A screwed union joins a helium hose to a replaceable filter. Design the piece at its back, which connects the union's nose to the copper pipe and gives a second spanner its hold, so that the pipe is not twisted.

Distances run backward from the union's sealing face, along its axis.
- Nose, 304: a 20 mm round shank that ends at 37 mm. Gas enters its end through six 3.5 mm holes on a 9.8 mm circle.
- Copper pipe: 12.7 mm outside, starting at 42 mm.
- Union nut: 31.75 mm across flats, 20.5 mm bore, loose on the shank. Its back is at 18 mm when tight; it must be able to retreat 10 mm, but never come off.

Both joints are permanent and helium tight. The safety valve opens at 26 bar; design for 39. One per machine, 150 machines a year.

Two round parts of different diameter need joining, with flats between them, so I turn the piece from 25.4 mm hexagon brass bar. C360 cuts freely and takes silver brazing to both the stainless shank and the copper pipe.

The front socket is 20.1 mm across and 7 mm deep, the rear one 12.8 mm and 10 mm deep; 0.1 mm of play lets braze run in. Between them a 14 mm chamber, 3 mm long, uncovers all six gas holes, which reach out to 13.3 mm. The 10.5 mm passage alone would cover part of them.

The hexagon is 12 mm long and begins 30 mm behind the sealing face. The nut can therefore slide back 12 mm, more than the 10 it needs, and then stops against it.

At the flats, the front socket's wall is (25.4 − 20.1) / 2 = 2.65 mm. At 39 bar it sees 3.9 × 20.1 / (2 × 2.65) = 15 MPa.

The part in build123d (millimetres):

```python
"""Union barrel."""

import math
from types import SimpleNamespace
from build123d import *

STUD = SimpleNamespace(length=12, neck=14.7, core=15.081, ring=(21, 17))  # G3/8: its relief, tap drill and copper ring
SOCKET_LEAD = 0.3
GAS = SimpleNamespace(d=12.7, wall=1, bend=25.4, socket=12.8, lap=10, passage=10.5)  # copper tube for helium and water
OIL = SimpleNamespace(d=6.35, wall=0.8, bend=15, socket=6.4, lap=7, passage=4.5)  # for oil and small lines
FILL_NOSE = 23
FILL_HEX = 11.5
FILL_COLLAR_L = 8.5
LARGE = SimpleNamespace(  # 1/2 inch couplings and check valve
    tube=GAS, af=28.575, mouth=14, chamber=18, bore=19, lift=5, thread=20, thread_l=18, tail_af=28.575, tail_hex=6, tail_d=17, socket=-34,
    nose=3, shoulder=16.2, neck=13, neck_end=8.5, length=13, cross=4.5, cross_z=5.7, hollow=9, hollow_end=3,
    pocket=14, pocket_end=10, spring_l=16, gasket=16.6)
SMALL = SimpleNamespace(  # fill coupling; a cone leads the poppet's ring from the seat's plane into the mouth, and stops its neck
    af=17.462, mouth=6, cone=9.4, bore=11, lift=3.5, thread=12, thread_l=8, tail_af=12.7, tail_hex=3, tail_d=10,
    ring=4.5, cord=1, ring_z=4, land=5.4, pin=4, nose=8, neck=8, neck_end=4, length=12, cross=2.2, cross_z=2.5, hollow=4, hollow_end=1,
    pocket=7, pocket_end=8, spring_l=24, gasket=8.4)
STOUT = SimpleNamespace(  # bypass valve: a cartridge whose cone is lapped to a land at its mouth, with no rubber in the stream
    af=22.225, mouth=6.5, land=0.3, chamber=9, bore=9, lift=3, thread=12, thread_l=11, tail_af=19.05, tail_hex=7,
    nose=1, shoulder=7.5, neck=5, neck_end=9, length=20, cross=2.2, cross_z=7, hollow=3, hollow_end=5,
    pocket=7, pocket_end=14, spring_l=24, collar=-20.5, tip=8, ring=9, ring_z=5, outlet=4, outlet_z=-3.5)
for _v in (LARGE, SMALL, STOUT):
    _v.stop = -_v.length - _v.lift  # the tail's face, which ends the lift
    _v.rear = _v.stop - _v.thread_l
    _v.spring_seat = -_v.pocket_end - _v.spring_l
STOUT.rim = (STOUT.mouth - STOUT.shoulder) / 2 + STOUT.land  # the wide end of its 90 degree cone
FILL_HEX_ZS = (SMALL.nose - FILL_NOSE - FILL_HEX, SMALL.nose - FILL_NOSE)
FILL_SHOULDER = FILL_HEX_ZS[0] - FILL_COLLAR_L
SMALL.rear = FILL_SHOULDER - STUD.length  # its body runs on to the end of its stud
FEMALE = SimpleNamespace(head=23.8, rim=-2, neck=-15, shank=20, pocket=16.5, web=-31, thread_end=-32.5, end=-37, holes=6, hole=3.5, hole_r=4.9)
BARREL = SimpleNamespace(af=25.4, front=-30, plenum=14, floor=-40, socket=-42)


def boss(d, z0, z1, mode=Mode.ADD):
    with Locations((0, 0, (z0 + z1) / 2)):
        Cylinder(d / 2, abs(z1 - z0), mode=mode)


def bore(d, z0, z1):
    boss(d, z0, z1, Mode.SUBTRACT)


def hexagon(af, z0, z1, mode=Mode.ADD):
    """A hexagon with its corners on x, turned off at 30 degrees unless it is a socket."""
    with BuildPart() as piece:
        with BuildSketch(Plane.XY.offset(z0)):
            RegularPolygon(af / 2, 6, major_radius=False)
        extrude(amount=z1 - z0)
        if mode == Mode.ADD:
            face, out = 0.48 * af, 0.6 * af
            drop = (out - face) * math.tan(math.radians(30))
            with BuildSketch(Plane.XZ):
                Polygon((0, z0), (face, z0), (out, z0 + drop), (out, z1 - drop), (face, z1), (0, z1), align=None)
            revolve(axis=Axis.Z, mode=Mode.INTERSECT)
    add(piece.part, mode=mode)


def socket(tube, floor, way=1):
    """A brazing socket along z that opens toward way."""
    mouth = floor + way * tube.lap
    bore(tube.socket, floor, mouth)
    if tube is OIL:
        with Locations((0, 0, mouth - way * SOCKET_LEAD / 2)):
            Cone(*(tube.socket / 2, tube.socket / 2 + SOCKET_LEAD)[::way], SOCKET_LEAD, mode=Mode.SUBTRACT)


b = BARREL
with BuildPart() as barrel:
    hexagon(b.af, b.socket, b.front)
    boss(LARGE.tail_d, b.socket - GAS.lap, b.socket)
    bore(FEMALE.shank + 0.1, FEMALE.end, b.front)
    bore(b.plenum, b.floor, FEMALE.end)
    bore(GAS.passage, b.socket, b.floor)
    socket(GAS, b.socket, -1)

result = barrel.part
```
